Background: the battery of a small quadcopter slides into a bay from behind, in a tray with a little play. Something has to stop it rattling, because the gyro would feel it.
- Above the battery is a flat film, 19 mm wide and 22 mm long, to which the part can be stuck.
- The gap from film to battery is 1.3 mm when the battery is home.
- The battery is a soft pouch 19 mm wide with rounded front edges. Its front stops 10.7 mm ahead of the craft's middle, while the film ends at 11 mm.
- The tray's front wall passes 3.2 mm below the film.
- The user pushes the battery in with two fingers, so drag must stay low and begin late.
- 100,000 a year are needed.

Foam presses gently over a wide range of gaps, and a pouch cell must not be pressed hard in one spot. A pad 2 mm thick in a 1.3 mm gap is squeezed by 0.7 mm, or 35%. That pushes cell and tray down on the bay's floor. Before it is squeezed, it still clears the tray's front wall by 1.2 mm.

It covers only 10 x 8 mm, to keep the drag low, and sits with its middle 5 mm ahead of the craft's. The cell therefore meets it only in about the last 10 mm of travel, with its rounded edge first.

It is die cut from self-adhesive foam sheet, with 1 mm corner radii. The adhesive face goes on the film, and the bare one lets the pouch slide.

CAD program (CadQuery, mm):

```python
"""Cell pad. The origin is the middle of its bare underside, 5 mm ahead of the craft's middle.
The nose lies toward +y, so the 8 mm side runs along the battery's travel; the adhesive face is on top."""

import cadquery as cq

CELL_PAD = (10, 8, 2)
DIE_CUT_CORNER = 1


def die_cut(width, length, thickness):
    return (
        cq.Workplane("XY")
        .rect(width, length)
        .extrude(thickness)
        .edges("|Z")
        .fillet(DIE_CUT_CORNER)
    )


result = die_cut(*CELL_PAD)
```
